A flexible silicone root joins each spray rod of a drone to its hinge, so that the rod can give way to the crop. Its flange is 4 mm thick, has two 4 mm holes, and is held against a flat metal plate by M3 screws with 5.7 mm heads. Tightened directly, the screws would go on sinking into the silicone and work loose. This part goes round each screw and must let it clamp hard while the flange stays gripped, with a pull of up to about 120 N per screw when the rod is pushed aside. Crop chemicals and rinsing water reach it. The yearly need is 1,600.

The screw needs a metal path to the plate and the silicone a fixed squeeze, so a headed sleeve does both. Its shank is 3.4 mm long under the head. When it seats on the plate, the 4 mm flange is squeezed by 0.6 mm, or 15%, however hard the screw is tightened.

The bore is 3.2 mm for the M3 screw. The shank is 4.4 mm outside, which stretches the 4 mm hole slightly, so that the bush stays put during assembly. The head is 7.5 mm across and 0.8 mm thick, wider than the screw's own head, to spread the pull over more silicone; whether it holds 120 N without pulling through is to be tested.

I turn it from stainless 303, which cuts freely at these small sizes and needs no coating, and tumble it so that no burr cuts the silicone.

The model, in OpenSCAD:

```openscad
// Boot bush. Its screw clamps through it, and its head squeezes the boot's flange by 15%.

$fn = 96;

boot_bush_d = 4.4;
boot_bush_bore = 3.2;
boot_bush_l = 3.4;
boot_bush_head = [7.5, 0.8];  // diameter, thickness

boot_bush_profile = [
    [boot_bush_bore / 2, 0],
    [boot_bush_d / 2, 0],
    [boot_bush_d / 2, boot_bush_l],
    [boot_bush_head[0] / 2, boot_bush_l],
    [boot_bush_head[0] / 2, boot_bush_l + boot_bush_head[1]],
    [boot_bush_bore / 2, boot_bush_l + boot_bush_head[1]],
];

rotate_extrude()
    polygon(boot_bush_profile);
```
